Please design the stator sheet for a small brushless outrunner. A stack about 5 mm high is bonded together, coated with 0.15 mm of epoxy in its slots and on its ends (rim and bore stay bare) and wound with twelve coils of 0.5 mm wire, one to a tooth.

Datum: the motor's axis. Inside, the stack slides over an aluminium tube 9.96 mm across, which has a round groove 1.6 mm wide centred 5.5 mm from the axis. The stack must not turn on the tube, and all sheets must line up. Outside, fourteen magnets turn on an inner diameter of 22.5 mm; a smaller gap gives more torque, but leave at least 0.2 mm.

The motor gives 0.12 N m at its peak and turns at up to 25,500 rpm. Each product has four motors, and we build 2,000 products a year: 8,000 stacks.

Fourteen magnets at 25,500 rpm cycle the field at 7 x 25,500 / 60 = 3 kHz, so eddy losses call for thin sheet. I use 0.35 mm electrical steel, M270-35A. Fourteen sheets make 4.9 mm. At 112,000 a year a progressive die pays.

The outside is 22 mm, which leaves a 0.25 mm air gap. The twelve teeth are 1.6 mm wide. The ring behind them is 1.3 mm, more than half a tooth, which is enough because a tooth's flux splits both ways. The tooth heads are 0.7 mm thick.

The slot mouths are 1.4 mm wide, or 1.1 mm after coating, so the 0.5 mm wire passes easily. Slot corners have a 0.3 mm radius.

The bore is 10 mm, a sliding fit with room for glue. A round nib, 1.54 mm across, stands into it and enters the tube's groove. It lines up every sheet and keys the stack.

The model, in CadQuery:

```python
"""Stator lamination."""

import cadquery as cq

STATOR_D = 22
STATOR_BORE = 10
YOKE_D = 12.6
TEETH, TOOTH_W, SHOE_T, SLOT_MOUTH = 12, 1.6, 0.7, 1.4
LAMINATION_T = 0.35
KEY_AT = 5.5
KEY_D = 1.54


def stator_slots(coat=0):
    """The twelve winding slots, bare or inside a coat, each with its mouth running out past the rim."""
    teeth = (
        cq.Workplane("XY")
        .polarArray((STATOR_D + STATOR_BORE) / 4, 0, 360, TEETH)
        .rect((STATOR_D - STATOR_BORE) / 2, TOOTH_W + 2 * coat)
        .extrude(LAMINATION_T)
    )
    mouths = (
        cq.Workplane("XY")
        .polarArray(STATOR_D / 2 - SHOE_T / 2, 180 / TEETH, 360, TEETH)
        .rect(3 * SHOE_T, SLOT_MOUTH - 2 * coat)
        .extrude(LAMINATION_T)
    )
    return (
        cq.Workplane("XY")
        .circle(STATOR_D / 2 - SHOE_T - coat)
        .circle(YOKE_D / 2 + coat)
        .extrude(LAMINATION_T)
        .cut(teeth)
        .edges("|Z")
        .fillet(0.3 - coat)
        .union(mouths)
    )


def stator_bore():
    """Its nib clocks every sheet, on the bonding mandrel and then on the tube."""
    nib = cq.Workplane("XY").center(KEY_AT, 0).circle(KEY_D / 2).extrude(LAMINATION_T)
    return cq.Workplane("XY").circle(STATOR_BORE / 2).extrude(LAMINATION_T).cut(nib)


result = (
    cq.Workplane("XY")
    .circle(STATOR_D / 2)
    .extrude(LAMINATION_T)
    .cut(stator_bore())
    .cut(stator_slots())
)
```
